The base of an encoder hangs on the motor's shaft by its own bearings. Something has to stop it turning with the shaft, yet let it follow the shaft's run-out and its growth with heat. One count of the encoder is 0.000096 rad, so any twist shows as a position error.

Seen along the axis, with the axis as origin: the motor offers two M2 threaded bosses at (±22.7, 0), the encoder two M2 threaded pads at (0, ±17.4), all with faces 4.6 across. Bosses and pads face each other across a plane, so a flat part can be clamped to both. The encoder's hub, 23.4 across, passes through the middle. Free radius: 25 all round, 26.4 at the bosses. 20,000 a year.

Stiff round the axis and soft in every other direction: a thin flat sheet with slender links does that in one piece. It is stamped from 0.2 mm stainless spring steel 301.

A ring, 32.6 outside and 25 inside, clears the hub and carries two lobes. From each lobe one link runs along x to an encoder pad and one along y to a motor boss. Turning the base pulls and pushes the links along their length, where they are stiff. Moving it sideways only bends one pair, at an estimated 80 N/mm, and moving it along the axis bends the thin sheet.

The links are 0.8 wide. Held at both ends, they bend in an S when the base moves sideways, as hard at the ears as at the lobes. Their roots at the lobes are rounded 0.7, and so are the corners where they meet the ears: a fatigue crack would start at a sharp one. Each ends in an ear 4.6 across, matching boss and pad, with a 2.2 hole for the M2 screw.

The model, in build123d:

```python
"""Flat spring. Stiff round the axis only: the links bend when the shaft runs out or grows with heat, at some 80 N a mm across the axis."""

from build123d import *

SPRING_T, SPRING_D, SPRING_ID, SPRING_EAR_D = 0.2, 32.6, 25, 4.6
SPRING_INNER_R = 17.4
SPRING_OUTER_R = 22.7
M2_CLEAR_D = 2.2
LINK_W, LINK_X, LINK_END, LINK_GAP, LOBE_D = 0.8, 20.8, 11, 0.7, 48.8
SPRING_BOSSES = [(SPRING_OUTER_R, 0), (-SPRING_OUTER_R, 0)]
SPRING_PADS = [(0, SPRING_INNER_R), (0, -SPRING_INNER_R)]


def spring_outline():
    """A ring with two lobes. From each lobe one link runs along X to a pad of the encoder, and one along Y to a boss of the motor."""
    ring_edge, half = SPRING_D / 2, LINK_W / 2
    with BuildSketch(mode=Mode.PRIVATE) as outline:
        Circle(ring_edge)
        with Locations(SPRING_PADS):
            Circle(SPRING_EAR_D / 2 + LINK_GAP, mode=Mode.SUBTRACT)
        with PolarLocations(0, 2):
            Polygon((0, 0), (LINK_END, LINK_END / 2), (LINK_X - half, LINK_END), (LINK_X - half, 0), (LINK_X + half, 0), (LINK_X + half, SPRING_INNER_R + half),
                    (0, SPRING_INNER_R + half), (0, SPRING_INNER_R - half), (LINK_END, SPRING_INNER_R - half), (LINK_END / 2, LINK_END), align=None)
        Circle(LOBE_D / 2, mode=Mode.INTERSECT)
        Circle(SPRING_ID / 2, mode=Mode.SUBTRACT)
        with Locations(SPRING_PADS + SPRING_BOSSES):
            Circle(SPRING_EAR_D / 2)
        fillet(outline.vertices().filter_by(lambda v: min(abs(abs(v.X) - LINK_END), abs(abs(v.Y) - LINK_END)) < 0.01), LINK_GAP)
    return outline.sketch


def meets_ear(edge):
    """Whether a link's side meets an ear in a corner here. The inner side of a link along Y runs into its ear smoothly."""
    x, y, half = abs(edge.center().X), abs(edge.center().Y), LINK_W / 2
    return (x < SPRING_EAR_D and abs(abs(y - SPRING_INNER_R) - half) < 0.01) or (y < SPRING_EAR_D and abs(x - LINK_X - half) < 0.01)


with BuildPart() as spring:
    extrude(spring_outline(), amount=SPRING_T)
    fillet(spring.edges().filter_by(Axis.Z).filter_by(meets_ear), LINK_GAP)  # against fatigue, as at the lobes
    with Locations(SPRING_BOSSES + SPRING_PADS):
        Hole(M2_CLEAR_D / 2)

result = spring.part
```
